Design the moving half of a drone arm's fold joint, which joins the arm tube to the hinge.

From the fold point, x runs out along the arm, y the way it folds, z along the hinge pin.

- Pin: 5 mm, at (0, 13), in two bushes 7 mm across with 1 mm flanges, between fork ears 14.1 mm apart.
- Fork: its half-round tongue fills the −y side out to x = 26.3, and is the stop with the arm straight; folded, its face at x = −7 is.
- Locking sleeve: M28 × 2 inside, with a seat of 14.6 mm radius at x = 30 that widens by 2.5° toward the hinge. It clamps you to the tongue, comes as near as x = 10, and runs back 13.5 mm to a stop ring at x = 51.5.
- Tube: 22 mm, from x = 30, with a 3 mm slot, 4 mm deep, across its end.
- Cables: a 7.6 mm bundle along the axis.

The rotor lifts 43 N at x = 310. The arm folds by 112°. Outdoor use. 20,000 a year.

One piece has to be hinge eye, half a cone, thread and tube socket. At 20,000 a year that is a die casting in A380, with the thread cut and the eye reamed.

The eye is 12 mm wide. With two 1 mm flanges it fills the 14.1 mm gap but for 0.1 mm, so the bushes and the sleeve can share the arm's moment, as a couple 20 mm long: 43 × 310/20 = 670 N on each. It ends at x = 10, clear of the sleeve. A flat heel behind it meets the fork at 112°.

From x = 7 to 27 only a half shell remains, opposite the tongue. Its taper ends at x = 26. The closed hoop behind is smaller, at 14.3 mm radius, so the sleeve seats on the two half shells alone.

The tube is bonded 21.5 mm deep in a 22.1 mm bore, and two keys in its slot set its roll. The thinnest ring is the thread's relief, 25.2 mm outside: 43 × 279 mm/640 mm³ = 19 MPa.

The part in CadQuery (millimetres):

```python
"""Knuckle. Bonded on the tube. The flat heel behind its eye meets the fork when the arm is folded."""

import math
import cadquery as cq

DRAFT = 1.0
ARM_TUBE = 22
TUBE_WALL = 1
BOND = 0.1
SLOT_W = 3
TUBE_KEY_L = 3.5
FOLD = 112
PIN_Y = 13
EYE_R = 6
EYE_HALF = 6
EYE_TO = 10
BUSH_D = 7
FORK_FACE, SHELL_FROM, SHELL_TO, SHELL_BORE = -7, 7, 27, 19.6
CONE_AT, CONE_R, TAPER, CONE_TO = 30, 14.6, 2.5, 26  # the taper that the sleeve seats on, which ends on the half shells
HOOP_R, HOOP_TO = 14.3, 28.5  # the knuckle's closed hoop behind them stays clear of the sleeve over all its take-up
KNUCKLE_END, TUBE_FROM = 51.5, 30
LOCK_THREAD = 28
LOCK_RELIEF_D = 25.2
TAKE_UP = 3.5
LOCK_FROM = HOOP_TO + TAKE_UP  # thread and mouth of the sleeve keep this travel in hand, 0.3 of the taper's diameter


def lean(depth, draft=DRAFT):
    return depth * math.tan(math.radians(draft))


def spun(profile):
    """A profile of (x, radius) revolved about the X axis."""
    return cq.Workplane("XY").polyline(profile).close().revolve(360, (0, 0, 0), (1, 0, 0))


STOP_REACH = lean(SHELL_BORE / 2 - 0.2)  # each half shell reaches past the middle by its draft, so that they butt with the arm straight


def cone_r(x):
    """Radius of the locking taper."""
    return CONE_R + lean(CONE_AT - x, TAPER)


def clearing(x0, x1, y0, y1):
    """A block to cut away, whose sides open both ways from the parting at z = 0."""
    reach = 20
    width, height = x1 - x0, y1 - y0
    half = (
        cq.Workplane("XY", origin=((x0 + x1) / 2, (y0 + y1) / 2, 0))
        .rect(width, height)
        .workplane(offset=reach)
        .rect(width + 2 * lean(reach), height + 2 * lean(reach))
        .loft(ruled=True)
    )
    return half.union(half.mirror("XY"))


def tube_keys(floor):
    """Two keys on the floor of an arm tube's socket."""
    inner, outer = ARM_TUBE / 2 - TUBE_WALL, ARM_TUBE / 2 + 2
    middle = (inner + outer) / 2
    return (
        cq.Workplane("YZ", origin=(floor, 0, 0))
        .pushPoints([(middle, 0), (-middle, 0)])
        .rect(outer - inner, SLOT_W - 0.06)
        .extrude(TUBE_KEY_L)
    )


def knuckle_core():
    socket_r = ARM_TUBE / 2 + BOND / 2
    return spun([
        (SHELL_FROM - 0.5, 0),
        (SHELL_FROM - 0.5, SHELL_BORE / 2 - 0.2),
        (TUBE_FROM, SHELL_BORE / 2 + 0.1),
        (TUBE_FROM, socket_r),
        (KNUCKLE_END, socket_r + lean(KNUCKLE_END - TUBE_FROM, 0.6)),
        (KNUCKLE_END, 0),
    ]).cut(tube_keys(TUBE_FROM))


crest = LOCK_THREAD / 2
folded = cq.Location((0, PIN_Y, 0), (0, 0, 1), -FOLD)
heel = [(folded * cq.Location((FORK_FACE, y, 0))).toTuple()[0] for y in (EYE_R - 0.1, 3)]
relief = [(HOOP_TO, HOOP_R), (HOOP_TO, LOCK_RELIEF_D / 2), (LOCK_FROM, LOCK_RELIEF_D / 2), (LOCK_FROM, crest)]

knuckle = (
    spun([
        (SHELL_FROM - 0.3, 0),
        (SHELL_FROM, cone_r(SHELL_FROM)),
        (CONE_TO, cone_r(CONE_TO)),
        (CONE_TO + 0.5, HOOP_R),
        *relief,
        (KNUCKLE_END - 1, crest),
        (KNUCKLE_END, crest - 1),
        (KNUCKLE_END, 0),
    ])
    .cut(clearing(0, SHELL_TO, -30, -STOP_REACH))
    .cut(knuckle_core())
)

eye = (
    cq.Sketch()
    .polygon([
        (0, PIN_Y - EYE_R + 0.5),
        (SHELL_FROM - 1, 10.2),
        (EYE_TO, 10.2),
        (EYE_TO, PIN_Y + 1),
        *heel,
        (0, PIN_Y + EYE_R - 0.3),
        (0, PIN_Y - EYE_R + 0.5),
    ])
    .push([(0, PIN_Y)])
    .circle(EYE_R)
    .reset()
    .clean()
)
outline = eye.faces().val().outerWire()
narrow = outline.offset2D(-lean(EYE_HALF), "intersection")[0]
for side in (1, -1):
    knuckle = knuckle.union(
        cq.Workplane(obj=cq.Solid.makeLoft([outline, narrow.moved(cq.Location((0, 0, side * EYE_HALF)))], True))
    )

bore = cq.Workplane("XY").center(0, PIN_Y).circle(BUSH_D / 2).extrude(15, both=True)
result = knuckle.cut(bore)
```
